Behind the front lip of a brush hood, this part spreads water over the glass just ahead of a roller brush. Datum: the lip's inner face, mid-length, heights above the glass, all in mm.

The lip has 4.5 holes at height 121, at ±26, ±250, ±270 and ±510. The brush is 140 across and 1,150 long; its axis lies 91 behind the lip at height 60. The hood's roof is at about 135, and its ends are at ±604. At -40 a 6 mm tube for a lead runs back from the lip; its underside is at 125.7 there and rises to the rear at 8.8°. A G1/8 fitting comes down through a window in the roof, centred 17 behind the lip. The nozzles are flat fans with M6 threads, 110° wide, standing 8 out of their seat.

Water arrives at up to 6 bar. The whole width of the brush must be wetted. Build quantity: 400 a year.

Water has to reach 1,150 mm of brush from one inlet, so a hollow 6063-T6 profile, 1,080 long, serves as both pipe and mount. It is sawn, drilled and tapped, with no joints along it.

The body is 14 × 17 with a 7 mm bore. M8 × 1 plugs close the ends. A rib, 10 × 8, reaches to the lip. It gives the M4 screws their thread depth without opening the bore, where the bare wall would leave only 3.5. It also sets the inlet 17 behind the lip, under the window.

The underside is at 109, so the nozzle tips are at 101. Each fan covers 2 × 101 × tan 55° = 288 mm. Six at a pitch of 192 overlap by a third and reach past both ends of the brush. At 6 bar the 3.5 mm walls are hardly stressed.

The part in FreeCAD (millimetres):

```python
"""Spray bar. A hollow profile: G1/8 inlet, M6 nozzles and M8 x 1 end plugs.

x runs along the bar from its middle, y forward and z up from the glass. The lip's inner face is at y = 284.7.
"""

import math
import FreeCAD as App
import Part
from FreeCAD import Vector

HOOD_T = 1.2
PITCH = {3: 0.5, 4: 0.7, 5: 0.8, 6: 1, 8: 1.25}
BEAM_Y, BEAM_W = 98, 20  # 20 x 40 profile, slot 6
BEAM_BACK = BEAM_Y - BEAM_W / 2
HOOD_FACETS = [(20, 0), (28, 70), (30, 42), (39, 18), (110, -8), (40, -90)]  # length and slope, from the beam to the lip
LIP_Y = BEAM_BACK + sum(length * math.cos(math.radians(slope)) for length, slope in HOOD_FACETS)
SENSOR_SCREW_X = 26
BAR_X, BAR_W, BAR_LOW, BAR_HIGH, BAR_RIB, BAR_BORE, BAR_BORE_Z = 540, 14, 109, 126, (10, 8), 7, 117
BAR_Y = LIP_Y - HOOD_T - BAR_RIB[0] - BAR_W / 2
BAR_SCREW_X, BAR_SCREW_Z = (-510, -270, -250, 250, 270, 510), 121
NOZZLE_X = (-480, -288, -96, 96, 288, 480)
INLET_D = 9.73
INLET_PITCH = 0.907
INLET_DRILLED = 9
X, Y, Z = Vector(1, 0, 0), Vector(0, 1, 0), Vector(0, 0, 1)
SIDES = (-1, 1)


def holes(diameter, points, way, depth):
    """Plain holes from the points along the way."""
    return [Part.makeCylinder(diameter / 2, depth, Vector(*p), way) for p in points]


def tapped(size, points, way, depth, pitch=None, drilled=None):
    """Blind threads, with the tap drill's run-out under them."""
    pitch = pitch or PITCH[size]
    return (holes(size, points, way, depth)
            + holes(round(size - pitch, 1), points, way, drilled or depth + 2.5 * pitch))


BAR_SCREWS_X = sorted([*BAR_SCREW_X, -SENSOR_SCREW_X, SENSOR_SCREW_X])
BAR_SECTION = [(BAR_Y - BAR_W / 2, BAR_LOW), (BAR_Y + BAR_W / 2, BAR_LOW), (BAR_Y + BAR_W / 2, BAR_SCREW_Z - BAR_RIB[1] / 2), (LIP_Y - HOOD_T, BAR_SCREW_Z - BAR_RIB[1] / 2),
               (LIP_Y - HOOD_T, BAR_SCREW_Z + BAR_RIB[1] / 2), (BAR_Y + BAR_W / 2, BAR_SCREW_Z + BAR_RIB[1] / 2), (BAR_Y + BAR_W / 2, BAR_HIGH), (BAR_Y - BAR_W / 2, BAR_HIGH)]
BAR_THREADS = {"screw": 8.5, "plug": 10, "nozzle": 7.5, "inlet": 7.5}

points = [Vector(-BAR_X, y, z) for y, z in BAR_SECTION]
bar = Part.Face(Part.makePolygon(points + points[:1])).extrude(Vector(2 * BAR_X, 0, 0))

cuts = holes(BAR_BORE, [(-BAR_X, BAR_Y, BAR_BORE_Z)], X, 2 * BAR_X)
for s in SIDES:
    cuts += holes(8, [(s * BAR_X, BAR_Y, BAR_BORE_Z)], Vector(-s, 0, 0), BAR_THREADS["plug"])
cuts += tapped(4, [(x, LIP_Y - HOOD_T, BAR_SCREW_Z) for x in BAR_SCREWS_X], Y * -1, BAR_THREADS["screw"])
cuts += holes(6, [(x, BAR_Y, BAR_LOW) for x in NOZZLE_X], Z, BAR_THREADS["nozzle"])
cuts += tapped(INLET_D, [(0, BAR_Y, BAR_HIGH)], Z * -1, BAR_THREADS["inlet"], INLET_PITCH, INLET_DRILLED)

for hole in cuts:
    bar = bar.cut(hole)

result = bar.removeSplitter()
Part.show(result)
```
